One of two side frames of a robot's shin; 6,000 a year. Datum: knee axis, x up, y ahead, z outward from the leg's middle, to the robot's right.

- Knee: bearing 32 outside, 7 wide, inner face z = 38.5. The knee's housing, 76 across, turns inside it, out to z = 37.5. A cap over the bearing needs three 3 mm holes on a 51 circle, the first straight up, and hook edges at y = ±30.
- Upper ankle drive, axis (−79, 0): face z = 20, spigot 41, four M3 on a 50 circle, at 45° to x. Its crank pin, 10.5 thick, sweeps at radius 41 down to z = 20.5, from 34° above straight ahead to 44° below.
- Lower drive, 58 in diameter, axis (−145, −9), reaches through to z = 24.1, untouched.
- Ankle: bush 10 outside, x = −213, face z = 17.
- Other frame: M4 from its side at (−110, −31) and (−178, 8), meeting at z = 0.
- Covers: M2.5 from outside at (−41, 2.5), (−41, −5), (−51.5, 19), (−111, −17), (−112, −3), (−179, −17), (−180, −3), (−193, −3), (−213, 0). Their inside narrows from z = 44 to 27.

Peak: 25 N m from the upper drive.

So many seats on one side of a leg suit a die-casting with bosses, in aluminium at 6,000 a year. The seats lie at two depths. A plate with its outer face at z = 24 runs past both drives, 4.4 mm thick as cast and 4 mm at the upper drive's machined seat, and steps out to an ear at 38.5 for the knee.

The ear has a 38 mm boss, bored tight for the bearing's outer ring. Round the upper drive the plate's edge keeps to a radius of about 33 mm. The crank pin's inner side sweeps at about 36, so some 3 mm stay free.

The lower drive needs a hole of 58.6 mm, which would leave the plate weak. A sleeve round the hole, about 17 mm deep, gives that stiffness back.

Two long bosses reach the middle plane and are tapped M4, 13 deep, so the frames clamp together metal to metal. Nine short bosses end at the covers' inner face and follow its slope. The frame is painted; bearing, bush and drive seats are machined. The ends of the two long bosses are masked before painting: paint there would creep and let the M4 screws slacken. For the same reason the other frame's designer is asked to mask the two boss ends that they meet, 8.4 mm across, and a round of 8 mm under each M4 head, which is 7 mm across.

The model, in FreeCAD:

```python
"""Shin idler frame. It is worked out with z outward, then mirrored into its true hand: in the result, outward is -z."""

import math
import FreeCAD as App
import Part
from FreeCAD import Vector

SHIN = 213
WALL = 2.2
DRAFT = 1.5  # every shell leans in from its parting
EAR_IN = 38.5
SHIN_SEAM = 10
SHIN_ROWS = [(-SHIN - 6, -28.5, 28.5, 50, 4.5), (-180, -32.3, 32.3, 54, 5.2), (-150, -35.5, 35.5, 58, 5.4), (-110, -38.5, 38.5, 61, 5.2), (-78, -41.5, 41.5, 62.5, 5),
             (-46, -45.5, 45.5, 62, 5), (-20, -48.5, 48.5, 61, 5.2), (-4, -49.5, 49.5, 60, 5.6), (10, -50, 50, 55.5, 6.5), (20, -50, 50, 46, 7), (28, -50, 50, 37, 7)]
CALF_ROWS = [(-188, -31.5, 31.5, 27, 4), (-180, -32.3, 32.3, 32, 4), (-150, -35.5, 35.5, 41, 4), (-110, -38.5, 38.5, 38, 4), (-78, -41.5, 41.5, 27, 5), (-62, -43.5, 43.5, 22.5, 5),
             (-47.5, -45.3, 45.3, 9, 5)]
SHIN_SCREWS = {"collar": [(-41, 2.5), (-41, -5)], "shin": [(-51.5, 19), (-112, -3), (-180, -3), (-193, -3), (-SHIN, 0)], "calf": [(-111, -17), (-179, -17)]}

LEG_IDLER = (20, 32, 7)
ANKLE_BUSH = (8, 10, 4.5)
SEAT_FIT = 0.01
MEDIUM_OD, MEDIUM_SPIGOT = 58, 41
MEDIUM_MOUNT_SCREWS = (3, 4, 50, 45)  # thread, count, circle, first angle
IDLER_BOSS = (LEG_IDLER[1] + 6, EAR_IN + LEG_IDLER[2] + 1.5)  # on a cast ear: across, and its end from the limb's middle
PLATE, SHIN_PLATE_IN, FRAME_RING_R = 4, 20, 33
ANKLE_DRIVES = {-1: (-79, 0), 1: (-145, -9)}  # by the side of their cranks: along the shin, ahead of its axis
SHIN_SPACERS, KNEE_CAP_PEGS, SHIN_EAR_R = [(-110, -31), (-178, 8)], (3, 3, 51, 0), 30
HOOK_HALF = 3
HOOK_REBATE = 1.7
CROSS_SHOULDER = 17
THREADS = {2.5: (0.45, 2.9), 3: (0.5, 3.4), 4: (0.7, 4.5)}
SUNK_HEADS = {3: (6.72, 1.86)}  # ISO 10642
STOCK = 0.4
FAR = 400


def slope(degrees=DRAFT):
    return math.tan(math.radians(degrees))


def even(rows, count):
    """Rows at even steps, on curves that pass through the given ones and never overshoot them."""
    steps = [math.hypot(b[0] - a[0], max(abs(v - u) for u, v in zip(a[1:4], b[1:4]))) for a, b in zip(rows, rows[1:])]
    rates = [[(v - u) / h for u, v in zip(a, b)] for a, b, h in zip(rows, rows[1:], steps)]
    slopes = [rates[0], *([2 * p * q / (p + q) if p * q > 0 else 0 for p, q in zip(a, b)] for a, b in zip(rates, rates[1:])), rates[-1]]
    out = []
    for i in range(count):
        s, k = i * sum(steps) / (count - 1), 0
        while k < len(steps) - 1 and s > steps[k]:
            s, k = s - steps[k], k + 1
        t, h = s / steps[k], steps[k]
        out.append([(1 + 2 * t) * (1 - t) ** 2 * a + t * (1 - t) ** 2 * h * p + t * t * (3 - 2 * t) * b + t * t * (t - 1) * h * q
                    for a, b, p, q in zip(rows[k], rows[k + 1], slopes[k], slopes[k + 1])])
    return out


def turned(*points, at=(0, 0)):
    """A solid of revolution about z through (radius, z) points."""
    corners = [Vector(r, 0, z) for r, z in points]
    face = Part.Face(Part.makePolygon(corners + corners[:1]))
    return face.revolve(Vector(0, 0, 0), Vector(0, 0, 1), 360).translated(Vector(*at, 0))


def cone(d, z0, z1, at=(0, 0), draft=1.0, seam=0):
    """A drafted round: d across at z0, wider toward z1 (narrower with a negative draft). Its seam is best turned into the piece."""
    r0, r1 = d / 2, d / 2 + abs(z1 - z0) * slope(draft)
    if z1 < z0:
        z0, z1, r0, r1 = z1, z0, r1, r0
    return Part.makeCone(r0, r1, z1 - z0, Vector(*at, z0)).rotated(Vector(*at, 0), Vector(0, 0, 1), seam)


def wedge(points, z0, z1, draft=DRAFT):
    """A drafted prism: the counterclockwise outline at z0, narrower toward z1 (wider with a negative draft)."""
    shift = abs(z1 - z0) * slope(draft)
    near = [Vector(x, y, z0) for x, y in points]
    far = []
    for a, p, b in zip([near[-1], *near], near, [*near[1:], near[0]]):
        u, v = (p - a).normalize(), (b - p).normalize()
        scale = shift / (1 + u.dot(v))
        far.append(Vector(p.x - (u.y + v.y) * scale, p.y + (u.x + v.x) * scale, z1))
    return Part.makeLoft([Part.makePolygon(near + near[:1]), Part.makePolygon(far + far[:1])], True, True)


def rectangle(x0, x1, y0, y1):
    return [(x0, y0), (x1, y0), (x1, y1), (x0, y1)]


def polar(r, angle):
    return r * math.cos(math.radians(angle)), r * math.sin(math.radians(angle))


def bolt_circle(screws):
    _, count, circle, first = screws
    return [polar(circle / 2, first + 360 * k / count) for k in range(count)]


def tap(at, z, d, depth, way=-1):
    """The tool of a tapped hole that goes in from z, down (-1) or up (1)."""
    r, tip = d / 2, math.tan(math.radians(31))
    core, deep = r - THREADS[d][0] / 2, depth + 2 * THREADS[d][0]
    return turned((0, z - way), (r, z - way), (r, z + way * depth), (core, z + way * depth), (core, z + way * deep), (0, z + way * (deep + core * tip)), at=at)


def sink(at, z, d, depth):
    """The tool of a countersunk hole that goes down from z."""
    top, r = SUNK_HEADS[d][0] / 2, THREADS[d][1] / 2
    return turned((0, z + 0.4), (top + 0.4, z + 0.4), (r, z + r - top), (r, z - depth), (0, z - depth), at=at)


def above_line(points):
    """All above a line of (x, z) points that runs on level at both ends."""
    corners = [(-FAR, points[0][1]), *points, (FAR, points[-1][1]), (FAR, FAR), (-FAR, FAR)]
    corners = [Vector(x, -FAR, z) for x, z in corners]
    return Part.Face(Part.makePolygon(corners + corners[:1])).extrude(Vector(0, 2 * FAR, 0))


def shin_flank(cover, x, ahead):
    """Half the width of a shin cover's outside at that place."""
    rows = even(CALF_ROWS if cover == "calf" else SHIN_ROWS, 400)
    k = next(i for i, r in enumerate(rows) if r[0] > x)
    _, _, half, high, n = [a + (b - a) * (x - rows[k - 1][0]) / (rows[k][0] - rows[k - 1][0]) for a, b in zip(rows[k - 1], rows[k])]
    rise = (abs(ahead + SHIN_SEAM) + 1) / (high + 1)
    return (half - slope() * high * rise) * (1 - rise ** n) ** (1 / n)


# The right frame sits on the knee's idler. It holds one ankle module by its face and lets the other pass.
inner, outer, ear = SHIN_PLATE_IN, SHIN_PLATE_IN + PLATE, EAR_IN + PLATE
held, passed = ANKLE_DRIVES[-1], ANKLE_DRIVES[1]
top = above_line([(-48.8, outer), (-47.6, ear - 4), (-43, ear)])
bottom = above_line([(-41.2, inner - STOCK), (-39, EAR_IN)])
front = [(-42, 22), (-68, 29.5), (-90, 29.5), (-116, 17)]  # the upper crank swings past the right one
plan = [(0, -20), (0, 24), *front, (-150, 18), (-184, 14), (-SHIN, 9), (-SHIN, -9), (-196, -12), (-184, -23), (-150, -32), (-116, -37), (-103, -36),
        (-79, -30), (-60, -25), (-47, -15), (-30, -15)]
rounds = [(2 * SHIN_EAR_R, (0, 0), 180), (2 * FRAME_RING_R + 0.8, held, 180), (2 * FRAME_RING_R + 0.8, passed, 180), (23, (-SHIN, 0), 0)]
plate = wedge(plan, ear, 10).fuse([cone(d, ear, 10, at, -DRAFT, seam) for d, at, seam in rounds])
plate = plate.cut(top).common(bottom)

bosses = [cone(8.4, 0, inner + 1, at, 1.5, -27) for at in SHIN_SPACERS]  # the spacers' ends are masked before painting
bosses.append(cone(20, CROSS_SHOULDER, inner + 1, (-SHIN, 0), 3))
bosses.append(cone(2 * FRAME_RING_R - 0.8, inner + 1, 3, passed, -1))  # a sleeve round the module that passes
bosses.append(wedge(rectangle(-51.5, -45, 16.4, 21.6), EAR_IN, outer - 1, draft=-2))  # joins a cover's boss to the step
bosses.append(Part.makeBox(3.6, 8, 2.5, Vector(27, -4, ear - 2.5)))  # land for the gate
for cover, places in SHIN_SCREWS.items():
    for x, y in places:
        high, lean = shin_flank(cover, x, y) - WALL - 0.1, (shin_flank(cover, x + 1, y) - shin_flank(cover, x - 1, y)) / 2
        roll = (shin_flank(cover, x, y + 1) - shin_flank(cover, x, y - 1)) / 2
        boss = cone(5.4, high + 1, (ear if cover == "collar" else outer) - 1, (x, y), 2)
        bosses.append(boss.cut(Part.makeCylinder(10, 5, Vector(x, y, high), Vector(-lean, -roll, 1))))

# A boss on the cast ear, and its cored hole
_, od, width = LEG_IDLER
across, end = IDLER_BOSS
floor = EAR_IN + width - STOCK
core = turned((0, EAR_IN - 0.5), (od / 2 + 1.1, EAR_IN - 0.5), (od / 2 - STOCK, EAR_IN + 1), (od / 2 - 0.7, floor), (od / 2 - 2, floor), (od / 2 - 2.1, end), (0, end))
bosses.append(cone(across, end, EAR_IN + 1, draft=3))
bosses.append(cone(9, 4, inner + 1, (-175, 6.5), 1.5, -27))  # joins a spacer to the sleeve

windows = [cone(MEDIUM_OD + 0.6, outer + 0.2, 2, passed, 2), cone(MEDIUM_SPIGOT - 1.6, outer + 1, inner - 1, held, 3)]
windows += [wedge(rectangle(-HOOK_HALF - 1, HOOK_HALF + 1, k * SHIN_EAR_R - 1.2, k * SHIN_EAR_R + 1.2), EAR_IN + HOOK_REBATE, EAR_IN - 1, draft=-5) for k in (-1, 1)]
raw = plate.fuse(bosses).removeSplitter().cut(windows + [core]).removeSplitter()

# What is machined
cuts = [Part.makeCylinder((MEDIUM_OD + 1) / 2, 2, Vector(*held, inner - 2)),
        Part.makeCylinder(MEDIUM_SPIGOT / 2, PLATE + 1.5, Vector(*held, inner - 1)),
        Part.makeCylinder(ANKLE_BUSH[1] / 2, ANKLE_BUSH[2] + 1.2, Vector(-SHIN, 0, CROSS_SHOULDER - 1)),
        Part.makeCylinder(od / 2 - SEAT_FIT, width + 1, Vector(0, 0, EAR_IN - 1))]  # the N7 seat of the idler's outer ring
cuts += [sink((held[0] + x, held[1] + y), outer, MEDIUM_MOUNT_SCREWS[0], PLATE + 1) for x, y in bolt_circle(MEDIUM_MOUNT_SCREWS)]
cuts += [Part.makeCylinder(KNEE_CAP_PEGS[0] / 2, PLATE + 1.5, Vector(x, y, EAR_IN - 1)) for x, y in bolt_circle(KNEE_CAP_PEGS)]
cuts += [tap(at, 0, 4, 13, 1) for at in SHIN_SPACERS]
cuts += [tap((x, y), shin_flank(cover, x, y) - WALL, 2.5, 6.2 if x == -SHIN else 5.2) for cover, places in SHIN_SCREWS.items() for x, y in places]

result = raw.cut(cuts).removeSplitter().mirror(Vector(0, 0, 0), Vector(0, 0, 1))
Part.show(result)
```
